A spraying robot's control box needs a bottom that carries its electronics and rests on the frame's rails. Seen from above, with x across and y rearward from the drive axle, the box's aluminium walls have inner faces at x = ±217, y = 4 and y = 238, and the front corners are bent to 2 mm inside radius. M6 screws go down into the rails at (±190, 40) and (±159, 215). The units stand on M3 standoffs with 4.2 mm shanks: a board on a 160 × 90 pattern round (115, 118), a 0.42 kg computer on 106 × 76 round (−45, 115), and a converter and a terminal block on pairs 80 mm apart in x round (−62, 200) and (33, 205); a drain grommet for a 10 mm hole sits at (195, 195). Mist gets everywhere outside; 20 a year.

The walls are aluminium, so the floor is too: 2 mm 5052-H32, which welds well and resists the mist once coated. It is one flat laser-cut blank, 434 × 234 mm, with its front corners rounded to 2 mm to sit in the bends of the wall.

The units are light, and the rails carry the floor at all four M6 screws, so 2 mm needs no ribs or folded edges. The computer, the heaviest, weighs about 4 N.

All the holes come from the same laser cut, which keeps the patterns true to each other. Twelve of 4.2 mm take pressed-in standoffs, so the boards screw down from above and nobody has to reach under the box. Four of 6.6 mm pass the M6 screws to the rails. The 10 mm hole for the drain grommet is in a rear corner, clear of the board.

The floor is welded to the walls and powder-coated with them.

The part in CadQuery (millimetres):

```python
"""Box floor."""

import cadquery as cq

SIDES = (-1, 1)
CLEAR = {3: 3.4, 4: 4.5, 5: 5.5, 6: 6.6, 8: 9.0}
THIN = 2
REAR_RAIL_Y = 40
BOX_HALF = 219
BOX_Y = (2, 240)
BOX_DRAIN, BOX_DRAIN_BORE = (195, 195), 4
GROMMET_WALL = 3
BOARD_AT = (115, 118)
BOARD_HOLES = (160, 90)
SPRAY_COMPUTER, CONVERTER = ((-45, 115), (116, 90, 48), (106, 76)), ((-62, 200), (90, 44, 24), (80, 0))
TERMINALS = ((33, 205), (90, 36, 30), (80, 0))
TOP_RAIL_X = 159
BOX_SCREWS = [(s * x, y) for s in SIDES for x, y in ((190, REAR_RAIL_Y), (TOP_RAIL_X, 215))]


def on_grid(pitches, centre=(0, 0)):
    return sorted({(centre[0] + i * pitches[0] / 2, centre[1] + j * pitches[1] / 2) for i in SIDES for j in SIDES})


def unit_screws(unit):
    return on_grid(unit[2], unit[0])


BOX_INNER = BOX_HALF - THIN


def standoffs():
    return on_grid(BOARD_HOLES, BOARD_AT) + [p for unit in (SPRAY_COMPUTER, CONVERTER, TERMINALS) for p in unit_screws(unit)]


floor = (
    cq.Workplane("XY", origin=(0, BOX_Y[0] + THIN, 0))
    .box(2 * BOX_INNER, BOX_Y[1] - BOX_Y[0] - 2 * THIN, THIN, centered=(True, False, False))
    .edges("|Z and <Y")
    .fillet(THIN)
    .faces(">Z")
    .workplane(origin=(0, 0, 0))
    .pushPoints(BOX_SCREWS)
    .hole(CLEAR[6])
    .pushPoints(standoffs())
    .hole(4.2)
    .pushPoints([BOX_DRAIN])
    .hole(BOX_DRAIN_BORE + 2 * GROMMET_WALL)
)

result = floor
```
